Where a servo's lead leaves its case, something must hold it and keep dust out while the joint swings the lead about. The opening is a notch 6 mm wide and 4 mm deep in the rim of a 1.2 mm wall, and the next case part closes it from above. Through its centre run three 1.2 mm cores side by side, 3.6 mm in all. Just inside the wall, two tongues stand 8 mm apart, evenly about the centre. The servos are used indoors, and 40,000 leads a year are fitted by hand.

The lead flexes and the opening is only shut at assembly, so the part must be soft and go in sideways. It is moulded in EPDM, with a side core for the lead's slot.

A neck sits in the notch between two rims. The neck is 1.4 mm long for the 1.2 mm wall, so it drops in easily. It is 4.6 mm high in a notch 4 mm deep, and closing the case squeezes it by 0.6 mm, which seals the opening and tightens the slot.

The slot measures 3.6 x 1 mm against cores of 1.2 mm, so it already grips the lead along its whole 6.9 mm before the case is shut.

The rims are 7.4 x 5.4 mm. They overlap the notch by 0.7 mm and still pass between the tongues. Outside, the body tapers over 4.5 mm to 6 x 4 mm, which spreads the lead's bend.

The part in build123d (millimetres):

```python
"""Grommet."""

from build123d import *

EDGE = 0.2
CASE_WALL = 1.2
END_PLAY = 0.1
CORE_D = 1.2
NOTCH_W, NOTCH_H, GROMMET_RIM, GROMMET_FLANGE_T = 6, 4, 0.7, 1
GROMMET_L, GROMMET_TIP, GROMMET_R = 4.5, (6, 4), 0.8
GROMMET_SQUEEZE, LEAD_GRIP = 0.6, 0.2  # the slot stretches over the lead all along, and the shut case closes it further
LEAD_SLOT = (3 * CORE_D, CORE_D - LEAD_GRIP)

rim = (NOTCH_W + 2 * GROMMET_RIM, NOTCH_H + 2 * GROMMET_RIM)
neck_l = CASE_WALL + 2 * END_PLAY
with BuildPart() as grommet:
    with BuildSketch(Plane.YZ):
        RectangleRounded(*rim, GROMMET_R)
    with BuildSketch(Plane.YZ.offset(GROMMET_L)):
        RectangleRounded(*GROMMET_TIP, GROMMET_R)
    loft()
    with BuildSketch(Plane.YZ):
        RectangleRounded(NOTCH_W, NOTCH_H + GROMMET_SQUEEZE, EDGE)
    extrude(amount=-neck_l)
    with BuildSketch(Plane.YZ.offset(-neck_l)):
        RectangleRounded(*rim, GROMMET_R)
    extrude(amount=-GROMMET_FLANGE_T)
    with BuildSketch(Plane.YZ):
        SlotOverall(*LEAD_SLOT)
    extrude(amount=GROMMET_L, both=True, mode=Mode.SUBTRACT)

result = grommet.part
```
